Our gantry carries its switchgear in a cabinet behind the beam. Design its main body: front wall, roof and floor. Separate side sheets are welded on, each with a jamb 33 mm wide that lies flush with the shell's back, and a gasketed door closes the back. Datum: middle of the front wall's lower edge, x right, y back, z up.

- Two 50 mm tubes carry the floor, with M8 threads at x = −126 and 324, y = 40 and 220.
- The gear plate, 760 × 510 mm, is centred at z = 425, its face 19 mm behind the front. Gear and wiring reach 225 mm beyond it and weigh about 15 kg with the plate. Four separate bosses, welded to the front wall afterwards, hold the plate at x = ±360, z = 190 and 660.
- Cables leave forward at x = −276 and 274, z = 102, through grommets for 60 mm holes. Each needs a strap post with an M6 stud below it, at y = 45.
- An M6 earth stud stands at x = −340, y = 190.
- The door has M4 screws at x = 0 and ±380, z = 15 and 710; its foam seal is 19 mm wide.

Forty a year, in a dusty hall.

Gear and wiring end 244 mm behind the front, and the 760 mm plate needs working room at its sides. The shell is 831 mm wide, 725 mm high and 264 mm deep.

Front, roof and floor are one sheet of 2 mm DC01, laser-cut and bent four times. Roof and floor therefore meet the front without a seam, and the sides can be plain sheets. The first two bends turn lips 24 mm high along the back; once roof and floor are both folded, the press brake can't reach them. They stiffen the free edges, give the 19 mm seal a flat face, and hold clinch nuts for the six door screws, since 2 mm of sheet is too thin for a good thread.

The floor has four 10 mm holes for the M8 bolts, which allows for welded tubes that are slightly off. Three 6 mm holes take the pressed studs for earth and straps. The two 60 mm cable holes are in the front wall. All holes are cut before bending.

The part in OpenSCAD (millimetres):

```openscad
// Cabinet shell.

$fn = 96;

GAUGE = 4000;
TRAY_CABLE_XS = [-1450, 2000];
ARM_XS = [-1850, -1400, -912, -512];
ARM_SCREW_YS = [490, 670];
SHEET = 2;
CABINET_X = -1724;
CABINET_Y = 450;
CABINET_W = 831;
CABINET_D = 266;
CABINET_H = 725;
CABINET_LIP = 24;
CABINET_DOOR_SCREWS = [for (x = [-380, 0, 380], z = [15, CABINET_H - 15]) [x, z]];
GROMMET_HOLE = 60;
GROMMET_Z = 102;
GROMMET_XS = [-GAUGE / 2 - CABINET_X, TRAY_CABLE_XS[0] - CABINET_X];
CABLE_CLAMPS = [for (x = GROMMET_XS) [x, 45]];
FLOOR_EARTH = [-340, 190];
CLINCH_NUT_HOLE = 5.4;  // M4
UP = [0, 0, 0];
BACK = [-90, 0, 0];
FRONT = [90, 0, 0];
eps = 0.1;

// Cutters that start at the points and run through the depth, turned from z to way.
module holes(diameter, depth, points, way = UP) {
    for (point = points)
        translate(point)
            rotate(way)
                translate([0, 0, -eps])
                    cylinder(d = diameter, h = depth + 2 * eps);
}

module rounded_rectangle(size, radius) {
    offset(r = radius)
        offset(delta = -radius)
            square(size);
}

// Sheet bent at an inside radius of one thickness, open at the front between two lips.
module folded_section() {
    depth = CABINET_D - SHEET;
    difference() {
        rounded_rectangle([depth, CABINET_H], 2 * SHEET);
        translate([SHEET, SHEET])
            rounded_rectangle([depth - 2 * SHEET, CABINET_H - 2 * SHEET], SHEET);
        translate([depth - SHEET - eps, CABINET_LIP])
            square([SHEET + 2 * eps, CABINET_H - 2 * CABINET_LIP]);
    }
}

function outrigger_screws(middle, xs) =
    [for (x = xs, y = ARM_SCREW_YS) [x - middle, y - CABINET_Y, 0]];

module cabinet_shell() {
    difference() {
        rotate([90, 0, 90])
            linear_extrude(CABINET_W, center = true)
                folded_section();
        holes(10, SHEET, outrigger_screws(CABINET_X, [ARM_XS[0], ARM_XS[1]]));
        holes(GROMMET_HOLE, SHEET, [for (x = GROMMET_XS) [x, 0, GROMMET_Z]], BACK);
        holes(CLINCH_NUT_HOLE, SHEET, [for (p = CABINET_DOOR_SCREWS) [p[0], CABINET_D - SHEET, p[1]]], FRONT);
        holes(6, SHEET, [for (p = concat([FLOOR_EARTH], CABLE_CLAMPS)) [p[0], p[1], 0]]);
    }
}

cabinet_shell();
```
